We need the housing that joins a crawler's hull to the plate carrying its track gearbox, and that encloses the drive motor between them.

- Datum: motor axis, and the front face of the gearbox plate. That plate has a 100 mm bore on the axis.
- The hull's rear wall faces it 328 mm further on, with a 104 mm bore on the same axis.
- The motor slides in through the plate. It measures 99 mm over its corners.
- A track frame passes 62 mm from the axis.
- Load: the track pulls the plate toward the hull with up to 6 kN, 153 mm to one side of the axis.
- The inside is part of a flameproof room, tested at 10 bar. Outside: wet coal dust.

100 a year.

The room is round, long and under pressure, so a plain tube does everything: it houses, seals and carries. I take seamless S355 tube, 114.3 × 3.2 mm, sawn square to 328 mm. A standard size needs no machining beyond the cut.

- **Bore:** 107.9 mm leaves 4.4 mm around the motor's corners. It is also wider than both plate bores, so the whole wall lands on solid plate, where it is welded.
- **Outside:** 57.2 mm radius clears the track frame by nearly 5 mm.
- **Bending:** 6 kN × 153 mm = 918 N m. Over a section modulus of 30,200 mm³ that is 30 MPa, plus 5 MPa of direct thrust.
- **Pressure:** 1 × 107.9/(2 × 3.2) = 17 MPa around the wall.

Against 355 MPa yield, a lighter wall would also hold, but 3.2 mm is easier to weld gas-tight to thick plate. The tube is painted together with the hull.

CAD program (FreeCAD, mm):

```python
"""Motor shell."""

import FreeCAD as App
import Part
from FreeCAD import Vector

HULL_REAR = -268
DRIVE_FACE = -610
REAR_PLATE = 14
SHELL_D = 114.3
SHELL_WALL = 3.2
SHELL_AT = DRIVE_FACE + REAR_PLATE
SHELL_L = HULL_REAR - SHELL_AT


def disc(d, z0, z1):
    """A cylinder from z0 to z1."""
    return Part.makeCylinder(d / 2, abs(z1 - z0), Vector(0, 0, min(z0, z1)))


def pipe(d, wall):
    return disc(d, 0, SHELL_L).cut(disc(d - 2 * wall, 0, SHELL_L))


def make_motor_shell():
    """Houses a reducer and its motor, and carries the rear plate."""
    return pipe(SHELL_D, SHELL_WALL)


result = make_motor_shell()
Part.show(result)
```
